A cabinet of dry air needs a seal between its door and its front frame.

1. The seal sits on the flat back of the door's pane, which is 278 mm wide and 487 mm high.
2. Two closed lips on the frame press into it. Each is 2.5 mm thick at its root and 1.8 mm at its tip, with 2 mm between the roots. Their common centre line is a rectangle of 268 x 471 mm, centred 2 mm below the pane's centre. The outer lip's outside corner radius is 12 mm, the inner lip's inside radius 5 mm.
3. With a rigid door, 5.5 mm would remain between pane and lips at the sides, and 4.7 mm in the middle of top and bottom. The door bows, so expect about 7 mm.
4. Total push on the door: about 150 N, no more, as it bows further.
5. Room air outside, 5 to 40 °C; wiped with water and detergent.
6. Quantity: 2,000 a year.

The 150 N limit picks the foam. Soft closed-cell EPDM sponge gives about 10 kPa at 25 % squeeze. On a ring 10 mm wide and 1,478 mm long that is 148 N under a flat plate, at 2.5 mm of squeeze. The lips' tips touch only 3.6 mm of that width. They drag the foam between and beside them along, but by estimate sink in a fifth deeper for the same push, so about 148 N goes with 3 mm of squeeze. A firmer grade would bend the door away from the lips.

At 10 mm thick it is squeezed about 30 % in the expected 7 mm gap. The closed cells keep damp air from passing through the foam itself.

The ring measures 278 x 481 mm outside. It covers both lips with 1.5 mm to spare on each side. Corner radii of 11 mm outside and 1 mm inside keep the lips on foam round the bends.

It is die cut in one piece from adhesive-backed sheet. That wastes the middle, but leaves no butt joint to leak.

The part in build123d (millimetres):

```python
"""Door gasket, at its free size.

The origin is the ring's centre, 2 mm below the pane's centre. Z = 0 is the adhesive face on the pane; Z points to the lips.
"""

from build123d import *

WIDTH = 300
HEIGHT = 635
DECK_Z = 132
FRAME_H = HEIGHT - DECK_Z
SEAL_INSETS = (15, 19.5)
SEAL_LIP = 2.5
GASKET_W, GASKET_T, GASKET_R = 10, 10, 11           # closed-cell EPDM sponge ASTM D1056 2A0, 10 kPa at 25 %
GASKET = tuple(size - sum(SEAL_INSETS) + SEAL_LIP + GASKET_W for size in (WIDTH, FRAME_H))


def grown(size, by):
    return size[0] + 2 * by, size[1] + 2 * by


class Slab(BasePartObject):
    """A plain block from z0 to z1."""

    def __init__(self, size, z0, z1, radius=0, mode=Mode.ADD):
        with BuildPart() as slab:
            with BuildSketch(Plane.XY.offset(z0)):
                RectangleRounded(*size, radius) if radius else Rectangle(*size)
            extrude(amount=z1 - z0)
        super().__init__(slab.part, mode=mode)


with BuildPart() as gasket:
    Slab(GASKET, 0, GASKET_T, GASKET_R)
    Slab(grown(GASKET, -GASKET_W), 0, GASKET_T, GASKET_R - GASKET_W, Mode.SUBTRACT)

result = gasket.part
```
